Close the underside of a small RC servo, below its circuit board. Take the seam as height 0, measuring downward, and x and y from the case's centre.

The case above measures 29 × 13.4 mm at the seam and has a rebate 0.5 mm in from its outside, 0.7 high. Four 1.4 mm screws at x ±12.6, y ±4.8 come from below and clamp the whole case. Their heads are 2.7 mm across and 1.16 high, with the seat 5.7 down, and mustn't stick out.

The board is 25 × 10.6 mm, with its corners cut out to 1.75 mm round the screws' axes and its underside 4.2 down. Leave 1.5 mm free under its middle for components. It is soldered to the motor, so the closed cover mustn't press on it, but should catch it if it is pushed down. A lead seal, 4.8 mm wide in its notch, sits on the seam at the −x end.

The truck leaves 9 mm below the seam. Expect dust and light spray. Yearly need: 100,000.

A shallow tray in PA6-GF30, injection moulded, does this in one piece. It is 7 mm deep with 1 mm walls and 0.5° draft, which leaves 1.8 mm between floor and board.

The screw heads sit in corner recesses 1.3 mm deep, so they end 0.14 mm inside the base. The floor steps up round each recess, which keeps a 0.9 mm wall between it and the inside. The heads bear on solid corner posts, which guide the screws through 1.55 mm holes up to the seam.

Four small ledges rise to 0.4 mm below the board. The gap keeps the screws' clamping off the soldered joints, yet a push on the board soon finds support.

A lip 0.7 mm high enters the case's rebate with 0.06 mm of play and breaks the straight path for dust. It is cut away for 4.8 mm at the lead seal. The gate sits in a 0.3 mm dimple, so its stub doesn't stand proud of the base.

The part in FreeCAD (millimetres):

```python
"""Bottom cover. Here z = 0 is its base and Z points up, so the brief's seam lies at z = 7 (LOWER_SEAM)."""

import FreeCAD as App
import Part
from FreeCAD import Vector
from math import copysign, radians, tan

CASE_L, CASE_W, CASE_R = 29, 13.4, 0.9  # at the lower seam, where it is widest
WALL, RIB, DRAFT = 1.0, 0.9, 0.5
LOWER_SEAM = 7
EDGE_R, SEAM_BREAK = 0.3, 0.15
FLOOR_R = 0.25
SCREW_X, SCREW_Y, POST_R = 12.6, 4.8, 1.6
RECESS_H = 1.3  # corner recesses for the screw heads
DIMPLE_D, DIMPLE_H, GATE_D = 2.4, 0.3, 0.9  # gate dimple in the base
SKIRT, LIP_H, LIP_PLAY = 0.5, 0.7, 0.06  # half-lap at the seam
SCREW_HOLE = 1.55
NOTCH_W = 4.8
MOTOR_L = 12
MOTOR_Z = 16.6
MOTOR_BOSS_H = 0.8
BOARD_T = 0.8
PAD_T = 0.2
BOARD_Z = MOTOR_Z - MOTOR_L - MOTOR_BOSS_H - PAD_T  # the face toward the motor
LEDGE_X = 8.6
LEDGE_Y = 4.5
LEDGE_PLAY = 0.4  # under the board, which is soldered at the height that the motor's length gives it
CORNERS = [(sx * SCREW_X, sy * SCREW_Y) for sx in (-1, 1) for sy in (-1, 1)]


def lean(z):
    """How far the draft has taken the walls in at this height."""
    return abs(z - LOWER_SEAM) * tan(radians(DRAFT))


def rounded(points, z):
    """A closed wire with square corners, from (x, y, corner radius) points."""
    arcs = []
    for i, (x, y, radius) in enumerate(points):
        corner = Vector(x, y, z)
        before = Vector(points[i - 1][0], points[i - 1][1], z)
        after = Vector(*points[(i + 1) % len(points)][:2], z)
        start = corner + (before - corner).normalize() * radius
        end = corner + (after - corner).normalize() * radius
        centre = start + end - corner
        middle = centre + (corner - centre).normalize() * radius
        arcs.append((start, middle, end))
    edges = []
    for i, (start, middle, end) in enumerate(arcs):
        edges.append(Part.Arc(start, middle, end).toShape())
        edges.append(Part.LineSegment(end, arcs[(i + 1) % len(arcs)][0]).toShape())
    return Part.Wire(edges)


def rounded_rectangle(length, width, radius, z=0):
    x, y = length / 2, width / 2
    return rounded([(x, -y, radius), (x, y, radius), (-x, y, radius), (-x, -y, radius)], z)


def outline(z, inset=0.0):
    """The case's outer contour at a height, or one that lies so far inside it."""
    inset += lean(z)
    return rounded_rectangle(CASE_L - 2 * inset, CASE_W - 2 * inset, max(CASE_R - inset, EDGE_R), z)


def corners(radius):
    """The four corners of the case, out to this radius round the screws."""
    squares = []
    for x, y in CORNERS:
        square = Part.Face(rounded_rectangle(2 * radius + 4, 2 * radius + 4, radius))
        squares.append(square.translated(Vector(x + copysign(2, x), y + copysign(2, y), 0)))
    return Part.Compound(squares)


def room(z, mouth):
    """The hollow between the walls and the four screw posts, in a part that opens at the height `mouth`."""
    inset = WALL + lean(z)
    x, y = CASE_L / 2 - inset, CASE_W / 2 - inset
    post_r = POST_R + lean(z) - lean(mouth)
    post_x, post_y = SCREW_X - post_r, SCREW_Y - post_r
    quarter = [(x, post_y, EDGE_R), (post_x, post_y, post_r), (post_x, y, EDGE_R)]
    points = quarter + [(-px, py, r) for px, py, r in reversed(quarter)]
    points += [(-px, -py, r) for px, py, r in quarter]
    points += [(px, -py, r) for px, py, r in reversed(quarter)]
    return rounded(points, z)


def rectangle(x, y, z, length, width):
    """A rectangle's wire round a centre point."""
    dx, dy = length / 2, width / 2
    return Part.makePolygon([
        Vector(x - dx, y - dy, z),
        Vector(x + dx, y - dy, z),
        Vector(x + dx, y + dy, z),
        Vector(x - dx, y + dy, z),
        Vector(x - dx, y - dy, z),
    ])


def bottom_room():
    hollow = Part.makeLoft([room(WALL, LOWER_SEAM), room(LOWER_SEAM, LOWER_SEAM)], True, True)
    hollow = hollow.makeFillet(FLOOR_R, [e for e in hollow.Edges if abs(e.CenterOfMass.z - WALL) < 0.01])
    top = Part.Face(room(LOWER_SEAM, LOWER_SEAM)).extrude(Vector(0, 0, LIP_H))
    return hollow.fuse(top).removeSplitter()


cover = Part.makeLoft([outline(0), outline(LOWER_SEAM)], True, True)
cover = cover.makeFillet(EDGE_R, [e for e in cover.Edges if abs(e.CenterOfMass.z) < 0.01])
lip = Part.Face(outline(LOWER_SEAM, SKIRT + LIP_PLAY)).extrude(Vector(0, 0, LIP_H))
lip = lip.makeChamfer(SEAM_BREAK, [e for e in lip.Edges if abs(e.CenterOfMass.z - LOWER_SEAM - LIP_H) < 0.01])
cover = cover.fuse(lip).removeSplitter()
cover = cover.cut(bottom_room())

# pads over the screw recesses, and four ledges that back up the board and the motor
pads = corners(POST_R + RIB).extrude(Vector(0, 0, RECESS_H))
pads = pads.common(Part.Face(outline(0, WALL / 2)).extrude(Vector(0, 0, RECESS_H)))
pads = pads.translated(Vector(0, 0, WALL))
ledge = CASE_W / 2 - WALL / 2 - LEDGE_Y
ledge_h = BOARD_Z - BOARD_T - LEDGE_PLAY - WALL
taper = ledge_h * tan(radians(DRAFT))
ledges = []
for x in (-LEDGE_X, LEDGE_X):
    for y in (-LEDGE_Y - ledge / 2, LEDGE_Y + ledge / 2):
        foot = rectangle(x, y, WALL, RIB, ledge)
        head = rectangle(x, y, WALL + ledge_h, RIB - 2 * taper, ledge - 2 * taper)
        ledges.append(Part.makeLoft([foot, head], True, True))
cover = cover.fuse(pads.Solids + ledges).removeSplitter()

cover = cover.cut(corners(POST_R).extrude(Vector(0, 0, RECESS_H)))
for x, y in CORNERS:
    cover = cover.cut(Part.makeCylinder(SCREW_HOLE / 2, LOWER_SEAM + LIP_H, Vector(x, y, 0)))

# the lip stops at the grommet
notch = Part.makeBox(3 * WALL, NOTCH_W, LIP_H, Vector(-CASE_L / 2 - 1.5 * WALL, -NOTCH_W / 2, LOWER_SEAM))
cover = cover.cut(notch)

# the gate's pip stands in a dimple
dimple = Part.makeCone(DIMPLE_D / 2, DIMPLE_D / 2 - DIMPLE_H, DIMPLE_H)
pip = Part.makeCone(GATE_D / 2, GATE_D / 2 + 0.1, DIMPLE_H)
cover = cover.cut(dimple.cut(pip))

result = cover.removeSplitter()
Part.show(result)
```
